Anyone who sees a robotic mower misbehave must be able to stop it with a slap of the palm, so this button stands up through the lid, in sun and rain. Measured down from its top, the console's floor lies at 27 mm, and the lid leaves an opening of 51 x 88 mm with 14 mm corners; two springs of 20.2 mm diameter, 25 mm to either side of the middle, press up under it at 3 mm with 5 N in all, rising to 12 N after the 6 mm stroke. Inside the springs stand the console's two guides, up to 17 mm across, which end at 10 mm. The two hollow stems that slide in them, 12 mm across, are to be joined to the button from below with 3.5 mm tapping screws. Their bores are open from the top to 13 mm, where they are 7.55 mm across; they widen to 7.74 mm at the top, and their mouths have 0.6 mm chamfers. 20,000 are made a year.

A palm should find it without aiming, so the button nearly fills its opening: 45 x 84 mm, with 12 mm corners. It is moulded in red ASA, which doesn't fade to pink in the sun.

The skirt ends 21 mm below the top, 6 mm above the console's floor. At the end of the stroke it lands there all round, so a hard blow goes into the console and not into stems or screws; the underside of the top is then still 1 mm above the guides. The skirt widens slightly towards its foot, where the mould parts, and is 2.5 mm thick. The top is 3 mm, and its edge slopes in by about 5 mm so that a hand slides onto it.

Two bosses reach down to 13 mm and fit into the stems' bores with 0.15 mm of play at their ends. They are 7.4 mm across there and 7.75 mm at their roots. They locate the stems and take the screws, which are hidden from above. Their roots have 0.8 mm rounds against cracking, and larger rounds join the top to the skirt.

As drawn, the bosses are too thick at their roots. They widen by 1 degree a side and the bores by only 0.55, so just below the bores' chamfers both are 7.73 mm across: no play is left, and a boss that is moulded slightly large jams before it is home. The bosses' draft must come down to 0.55 degrees as well. Their roots are then 7.59 mm across, and the play is 0.15 mm all the way up.

The part in CadQuery (millimetres):

```python
"""Stop button. z = 0 is its top."""

import math
import cadquery as cq

STOP_TRAVEL = 6
WALL = 3
INNER_R = WALL / 2
ROOT_R = 0.8


def slope(degrees):
    return math.tan(math.radians(degrees))


def post(x, y, z0, z1, d, draft=1.0):
    """A round boss or core pin, d across at z1, that widens by its draft towards z0."""
    root = d / 2 + abs(z1 - z0) * slope(draft)
    return cq.Solid.makeCone(root, d / 2, abs(z1 - z0), cq.Vector(x, y, z0), cq.Vector(0, 0, z1 - z0))


def oblong(length, width, radius):
    return cq.Sketch().rect(length, width).vertices().fillet(radius)


MID = (3.5, 2.7, 4.0, 7.4)
STOP, STOP_R, STOP_TOP = (45, 84), 12, 284
STOP_STEM_Y = 25
STOP_BOSS_Z = 271
FLOOR_Z = 257  # of the console; like STOP_TOP and STOP_BOSS_Z, a height above the lawn


def pilot(x, y, mouth, end, d):
    """A cored hole with its draft, d across at half its depth."""
    return post(x, y, mouth, end, d - abs(end - mouth) * slope(0.6), 0.6)


def shell_body(wall, rows):
    """A solid through oblong sections, each at its height z and set in by the wall and its own amount."""
    sections = [
        oblong(STOP[0] - 2 * (wall + by), STOP[1] - 2 * (wall + by), STOP_R - wall - by).moved(
            cq.Location(cq.Vector(0, 0, z))
        )
        for z, by in rows
    ]
    return cq.Workplane("XY").placeSketch(*sections).loft(ruled=True)


skirt, boss = FLOOR_Z + STOP_TRAVEL - STOP_TOP, STOP_BOSS_Z - STOP_TOP

button = shell_body(0, [(skirt, -0.3), (-5, 0.4), (0, 5)])
button = button.cut(shell_body(2.5, [(skirt - 1, -0.3), (-6, 0.4), (-WALL, 3.2)]))

# the two rings of inside corners under the top
button = button.edges().filter(lambda e: round(e.Center().z, 3) in (-6, -WALL)).fillet(2 * INNER_R)

for s in (-1, 1):
    button = button.union(post(0, s * STOP_STEM_Y, -2, boss, MID[3]))

# the roots of the bosses
button = button.edges(
    cq.selectors.BoxSelector((-5, -30, -WALL - 0.1), (5, 30, -WALL + 0.1))
).fillet(ROOT_R)

for s in (-1, 1):
    button = button.cut(pilot(0, s * STOP_STEM_Y, boss - 1, -2.2, MID[1]))

result = button
```
